A toy robot of up to 400 g lowers itself onto a cone and spins on it. This part closes the cone from below and stands on the floor. Heights are above the floor with the robot up on its wheels; the wheels can rise 15.6 mm.

- The cone's rim is at 12.5 mm, 34.6 mm across. Its opening is 29.9 mm there and 29.4 mm at 13.7 mm.
- Two posts in the cone, 4.6 mm across, end at 14.7 mm, 10 mm either side of the axis. They take 2.3 x 8 screws with heads 4.4 x 1.9 mm.
- A 2 mm shaft ends at 13.2 mm and needs guiding.
- On it, from 15 to 21 mm, sit two opposite sprung noses, 0.9 mm in radius and reaching 5.9 mm from the axis. Pushing one in by 0.5 mm takes 6 N. They must drive this part, and slip at about 25 mN m.
- Hard floors, some skidding. 200,000 a year.

Floor, clutch and shaft guide meet here, so one ABS moulding does all three, formed between two halves of a tool that open along the axis.

It stands at 10.5 mm. That clears the floor well while the robot is on its wheels, and leaves the wheels 5 mm up when it spins. Only a ring 1 mm wide touches, at about 16 mm radius; inside it the face rises. A wide stance resists tipping. With friction of 0.3 the ring holds 3.9 x 0.3 x 16 = 19 mN m, less than the clutch's 25, so if the robot is slow to turn, the ring skids before the noses slip. They give only when the cone is held.

In the middle stands a cup with ten notches, at 6.1 mm radius at the bottom and 5.4 mm at the crests. The noses lie slack and lift 0.5 mm to pass. The cup's mouth is chamfered, since it goes on unseen.

The centre is sunk 2.7 mm, level with the shaft's end, and a 2.1 mm hole guides it. Screw heads lie 1 mm above the tread. A low spigot enters the cone with about 0.4 mm of room a side.

The part in CadQuery (millimetres):

```python
"""Cone disc. The ring on which the robot spins, hollow toward its sunk centre. Inside stands the clutch's notched cup."""

import math
import cadquery as cq

WALL = 1.5
DRAFT, PIN_DRAFT = 0.7, 0.55  # degrees: on bosses and ribs; on core pins
CLEAR_D = 2.5
WELL_D = 4.8
TUBE_D = 7.2
WELL_FLOOR = 1.3
CONE_R = 17.3
CONE_Z = 12.5
DISC_R, TREAD_R, PAD_Z, PAD_SUNK, PAD_SCREW_R, PAD_SEAT_Z = 16.9, 16.4, 10.5, 2.7, 10, 14.7
CLUTCH_Z = 15
CLUTCH_H = 6
NOTCHES, NOTCH_R, NOTCH_DEEP = 10, 6.1, 0.7  # the clutch's noses lie slack in them, and lift 0.5 to ride out, at about 25 mN m
SHAFT_D = 2
SPINDLE_PLAY = 0.1


def polar(r, degrees):
    return r * math.cos(math.radians(degrees)), r * math.sin(math.radians(degrees))


def peg(at, d, start, end, draft=DRAFT):
    """A round pin, d across at start, that widens toward end."""
    height = abs(end - start)
    r = d / 2 + height * math.tan(math.radians(draft))
    return cq.Workplane(obj=cq.Solid.makeCone(d / 2, r, height, cq.Vector(*at, start), cq.Vector(0, 0, end - start)))


PAD_SCREWS = [(PAD_SCREW_R, 0), (-PAD_SCREW_R, 0)]

# Nothing steers it: the toy wanders only as its ring skids on the floor
spigot, sunk, top = CONE_R - WALL - 1.5, PAD_Z + PAD_SUNK, CLUTCH_Z + CLUTCH_H
disc = (
    cq.Workplane("XZ")
    .polyline([
        (0, sunk), (5.6, sunk), (6.2, PAD_Z + 0.4), (TREAD_R - 1, PAD_Z), (TREAD_R, PAD_Z),
        (DISC_R, CONE_Z - 1.2), (DISC_R, CONE_Z), (spigot + 0.3, CONE_Z), (spigot, CONE_Z + 1.2),
        (spigot - 1.1, CONE_Z + 1.2), (spigot - 1.2, PAD_Z + WALL + 0.1), (7.6, PAD_Z + WALL + 0.4),
        (7.3, top), (0, top),
    ])
    .close()
    .revolve(360, (0, 0, 0), (0, 1, 0))
)
for at in PAD_SCREWS:
    disc = disc.union(peg(at, TUBE_D, PAD_SEAT_Z, PAD_Z + 1))

# The notched cup: its flanks all lie equally far from the axis, so the draft scales the outline
notches = [polar(NOTCH_R - NOTCH_DEEP * (k % 2), 180 * k / NOTCHES) for k in range(2 * NOTCHES)]
cup_z, cup_h = sunk + 1.3, top + 1 - (sunk + 1.3)
flank = NOTCH_R * (NOTCH_R - NOTCH_DEEP) * math.sin(math.pi / NOTCHES) / math.dist(notches[0], notches[1])
flank = NOTCH_R * (NOTCH_R - NOTCH_DEEP) * math.sin(math.radians(180 / NOTCHES)) / math.dist(notches[0], notches[1])
widening = 1 + cup_h * math.tan(math.radians(PIN_DRAFT)) / flank
cup = (
    cq.Workplane("XY", origin=(0, 0, cup_z))
    .polyline(notches)
    .close()
    .workplane(offset=cup_h)
    .polyline([(x * widening, y * widening) for x, y in notches])
    .close()
    .loft(ruled=True)
)
disc = disc.cut(cup).cut(peg((0, 0), 2 * (NOTCH_R - NOTCH_DEEP), top - 0.6, top + 0.1, 40))

for at in PAD_SCREWS:
    disc = disc.cut(peg(at, WELL_D, PAD_SEAT_Z - WELL_FLOOR, PAD_Z - 1))
floor = cq.Workplane("XY", origin=(0, 0, PAD_Z))
disc = disc.cut(floor.pushPoints(PAD_SCREWS).circle(CLEAR_D / 2).extrude(PAD_SEAT_Z + 1 - PAD_Z))

shaft = cq.Workplane("XY", origin=(0, 0, PAD_Z)).circle((SHAFT_D + SPINDLE_PLAY) / 2).extrude(top - PAD_Z)
disc = disc.cut(shaft).cut(peg((0, 0), SHAFT_D, sunk + 1, sunk + 1.4, 45))

result = disc
```
